Three of these, 120 degrees apart, grip a tube electrode of 0.1 to 3.0 mm in a hand-tightened chuck, which makes 9,000 a year. Each is pushed by the flat, 10.96 mm wide face of a lead screw, our datum, and pulled back by a radial T-slot in it: neck 1.7 mm wide under a 1.8 mm lip, then a room 4.7 mm wide and 1.6 mm deep with 0.75 mm corner radii. It slides in a guide slot 3.2 mm wide, whose sloping tracks, 4.2 mm wide and 0.95 mm deep, spread it in opening, and against an outer cone of 21 degrees a side, which in the open setting is 18.57 mm across at the datum and 10.4 mm at its mouth, 10.64 mm ahead; closing advances the screw by 4.5 mm. The push reaches 1.9 kN a jaw, in water and sludge, and the jaw carries current to the tube.

A fine edge that must stay sharp under about 3.6 kN, which the cone makes of the 1.9 kN push at a friction of 0.1, calls for a steel that hardens right through: O1, milled from flat bar from both sides, then ground. The three jaws of a chuck are ground side by side, since equal depth centres the tube.

The blade is 10.5 mm long and 3.16 mm wide, 0.04 mm less than its slot. Its back slopes at 21 degrees with a 5 mm radius, smaller than the cone's 5.2 mm at the mouth, so it bears along its middle. Ribs 4 mm wide and 0.9 mm thick along the back ride in the tracks.

The gripping edge is a 120 degree vee with a land 0.09 mm wide. Open, the edges clear 3.5 mm before play; shut, they meet round 0.05 mm, so a 0.1 mm tube is gripped before the flanks touch.

Shoulders beside a 1.5 mm neck take the push, on about 4.2 mm² at 450 MPa. The foot, 1.3 mm thick with 0.1 mm of play, only pulls.

CAD program (CadQuery, mm):

```python
"""Jaw. The gripping edge lies along z, the back toward +x. The tip is at z = 0, the datum (the lead screw's face) at z = BLADE_L."""

from math import radians, sqrt, tan
import cadquery as cq

CONE = 21  # degrees a side: outer cone, guide and the jaws' backs
SLOPE = tan(radians(CONE))
JAWS = 3
SHUT_D = 0.05  # the empty jaws meet round half the finest electrode, which sets the land on their edges
FIT = 0.04
FOOT_PLAY = 0.1
JAW_TIP = 3.5
BACK_R, RIB_W, RIB_T = 5, 4, 0.9
FLUTE_W, FLUTE_DEPTH = 1, 0.25  # relief under the rib, as wide as an end mill
BLADE_L, FOOT_L, FOOT_H, JAW_NECK = 10.5, 4.5, 1.3, 1.5  # the blade's shoulders are pushed, the T-foot only pulled
T_LIP = 1.8
SLOT_W = 3.2
BLADE_W, JAW_L = SLOT_W - FIT, BLADE_L + T_LIP + FOOT_PLAY + FOOT_H
JAW_HEEL = JAW_TIP + BLADE_L * SLOPE


def slant(r):
    """The plane square to a cone's side at radius r on z = 0: z runs up the slope, x points outward."""
    return cq.Plane(origin=(r, 0, 0), xDir=(1, 0, -SLOPE), normal=(SLOPE, 0, 1))


# section along the slope
rib_y = sqrt(BACK_R**2 - (BACK_R - RIB_T) ** 2)
flute_y = BLADE_W / 2 - FLUTE_DEPTH
flute_x = -RIB_T - FLUTE_W
section = (
    cq.Workplane(slant(JAW_TIP))
    .moveTo(-RIB_T, -rib_y)
    .threePointArc((0, 0), (-RIB_T, rib_y))
    .lineTo(-RIB_T, flute_y)
    .lineTo(flute_x, flute_y)
    .lineTo(flute_x, BLADE_W / 2)
    .lineTo(flute_x - JAW_L, BLADE_W / 2)
    .lineTo(flute_x - JAW_L, -BLADE_W / 2)
    .lineTo(flute_x, -BLADE_W / 2)
    .lineTo(flute_x, -flute_y)
    .lineTo(-RIB_T, -flute_y)
    .close()
    .extrude(2 * JAW_L, both=True)
)

# 120 degree vee with its land
vee_x = 2 * JAW_L * tan(radians(90 - 180 / JAWS)) - SHUT_D / 2
vee = (
    cq.Workplane("XY")
    .polyline([(-SHUT_D / 2, 0), (vee_x, -2 * JAW_L), (vee_x, 2 * JAW_L)])
    .close()
    .extrude(JAW_L)
)

# the side profile runs past the heel, and the section trims the back
over_x, over_z = 2 * JAW_HEEL - FOOT_L, 2 * BLADE_L - JAW_L
jaw = (
    cq.Workplane("XZ")
    .polyline([(0, 0), (over_x, 0), (over_x, over_z), (FOOT_L, JAW_L), (0, JAW_L)])
    .close()
    .extrude(RIB_W / 2, both=True)
    .intersect(section)
    .intersect(vee)
)

# neck of the T-foot
neck_y = (JAW_NECK + RIB_W) / 2
neck = (
    cq.Workplane("XY", origin=(0, 0, BLADE_L))
    .pushPoints([(0, -neck_y), (0, neck_y)])
    .rect(2 * JAW_L, RIB_W)
    .extrude(JAW_L - FOOT_H - BLADE_L)
)

result = jaw.cut(neck)
```
